Two a year of this part join the left and right halves of a two-wheeled rover's body and carry its tether drum, while wires and cooling air pass through it along the axle. From its middle, the end housings have 100 mm recesses with their bottoms at 112 mm each way, with eight M4 clearance holes and two 4.1 mm dowel holes on a 92 mm circle; two drum bearings, 100 mm bore and 8 mm wide, have their inner sides at 32.5 mm left and 40.5 mm right, two drive bearings of the same size have theirs at 92.5 mm each way, and spacers and peeled shims fill up to the housings, which must clamp the rings. Two slip rings of 100 mm bore slide on from the left, with leads that enter 55.5 mm left of the middle and a key 4.9 mm wide and 2 mm deep opposite them; the loads are 240 N m of twist, and 170 N m of bending that bumps can triple.

Everything is concentric, so I turn it from 6061-T6 and finish ends and grooves on the mill. It is 223.7 mm long, 0.15 mm short of each recess's bottom, so the end screws clamp the rings and not the tube.

The seats are 99.98 mm and the bore 84. That 8 mm wall has room for M4 threads in its middle, on the 92 mm circle. Two 4 mm dowels at each end take the twist: 240 / (2 x 0.046) = 2.6 kN each, about 210 MPa in shear, even with no help from the screws.

Shoulders of 105 mm stop the drum bearings. Between them the tube thins to 92 mm outside, where 510 N m gives only 22 MPa. A 20 mm hole lets the slip rings' leads in. A groove 10 wide and 4.5 deep, open at the left end, holds them while the rings slide on, and a 5 mm keyway opposite stops the rings from turning.

CAD program (FreeCAD, mm):

```python
"""Centre tube."""

import FreeCAD as App
import Part
from FreeCAD import Vector

PITCH = {3: 0.5, 4: 0.7, 5: 0.8, 6: 1, 8: 1.25}
SEAT_PLAY = 0.02
RUN_PLAY = 0.1
PIN_PRESS = 0.03
CLAMP_GAP = 0.15  # what a clamping piece stands off its seat
PILOT = 2  # length of a centring spigot
LEAD = 0.5  # lead-in chamfer
TUBE_D, TUBE_BORE, TUBE_SHOULDER, TUBE_CIRCLE = 100, 84, 105, 92
TUBE_DOWEL = (4, 12)
INNER_X = 110
DRUM_SEATS = (-32.5, 40.5)
SLIP_W = 15
SLIP_X = -55.5
TUBE_END = INNER_X + PILOT - CLAMP_GAP  # the shims come 1 thick, and are peeled until each housing stands so far off the tube's end: its screws then clamp the stack of rings
TUBE_WAIST, LEAD_GROOVE, SLIP_KEYWAY = 92, (10, 4.5), (5, 2.5)  # width and depth
FLIP = App.Placement(Vector(0, 0, 0), App.Rotation(Vector(1, 0, 0), 180))


def ring(count, circle, z=0, start=0):
    return [App.Placement(Vector(0, 0, 0), App.Rotation(Vector(0, 0, 1), start + 360 * k / count))
            * App.Placement(Vector(circle / 2, 0, z), App.Rotation()) for k in range(count)]


def under(places):
    return [p * FLIP for p in places]


def lift(places, h):
    return [p * App.Placement(Vector(0, 0, h), App.Rotation()) for p in places]


def drill(places, d, depth):
    """Plain holes, from each place along its -z."""
    hole = Part.makeCylinder(d / 2, depth, Vector(0, 0, -depth))
    return [hole.transformed(p.toMatrix()) for p in places]


def tap(places, d, depth):
    """Blind threads: the tap drill goes three pitches deeper and ends in its point."""
    core, deep = d - PITCH[d], depth + 3 * PITCH[d]
    hole = turned((0, 1), (d, 1), (d, -depth), (core, -depth), (core, -deep), (0, -deep - 0.3 * core))
    return [hole.transformed(p.toMatrix()) for p in places]


def turned(*points):
    """Solid turned about z from a half section through (diameter, z), with a chamfer as third figure."""
    corners, line = [Vector(p[0] / 2, 0, p[1]) for p in points], []
    for k, (p, c) in enumerate(zip(points, corners)):
        if len(p) > 2:
            for n in (k - 1, (k + 1) % len(corners)):
                line.append(c + (corners[n] - c).normalize() * p[2])
        else:
            line.append(c)
    section = Part.Face(Part.makePolygon(line + [line[0]]))
    return section.revolve(Vector(0, 0, 0), Vector(0, 0, 1), 360)


TUBE_HOLES = ring(8, TUBE_CIRCLE, 0, 22.5)
TUBE_DOWELS = ring(2, TUBE_CIRCLE, 0, 90)


def tube_groove(angle, width, deep, end):
    """A groove along the outside of the centre tube, from its left end to there."""
    start = -INNER_X - PILOT - width
    groove = Part.makeBox(deep, width, end - start, Vector(TUBE_D / 2 - deep, -width / 2, start))
    corners = [e for e in groove.Edges if abs(e.Length - deep) < 1e-6]
    groove = groove.makeFillet(0.45 * width, corners)
    return groove.rotated(Vector(0, 0, 0), Vector(0, 0, 1), angle)


TUBE_GROOVES = [(0, LEAD_GROOVE, SLIP_X), (180, SLIP_KEYWAY, SLIP_X + SLIP_W - LEAD)]  # the slip rings' leads lie in one as they slide on; the other keys them

end, pilot, seat, (left, right) = TUBE_END, TUBE_D - RUN_PLAY, TUBE_D - SEAT_PLAY, DRUM_SEATS
tube = turned((TUBE_BORE, -end, LEAD), (pilot, -end, LEAD), (pilot, 3 - end), (seat, 4 - end), (seat, left), (TUBE_SHOULDER, left), (TUBE_SHOULDER, left + 5), (TUBE_WAIST, left + 5),
              (TUBE_WAIST, right - 5), (TUBE_SHOULDER, right - 5), (TUBE_SHOULDER, right), (seat, right), (seat, end - 4), (pilot, end - 3), (pilot, end, LEAD), (TUBE_BORE, end, LEAD))
cuts = tap(lift(TUBE_HOLES, end) + under(lift(TUBE_HOLES, -end)), 4, 11)
cuts += drill(lift(TUBE_DOWELS, end) + under(lift(TUBE_DOWELS, -end)), TUBE_DOWEL[0] - PIN_PRESS, TUBE_DOWEL[1] / 2 + 1)
cuts.append(Part.makeCylinder(10, 15, Vector(TUBE_D / 2 - 15, 0, SLIP_X), Vector(1, 0, 0)))  # for the slip rings' leads
for side, (width, deep), stop in TUBE_GROOVES:
    cuts.append(tube_groove(side, width, deep, stop))

result = tube.cut(cuts).removeSplitter()
Part.show(result)
```
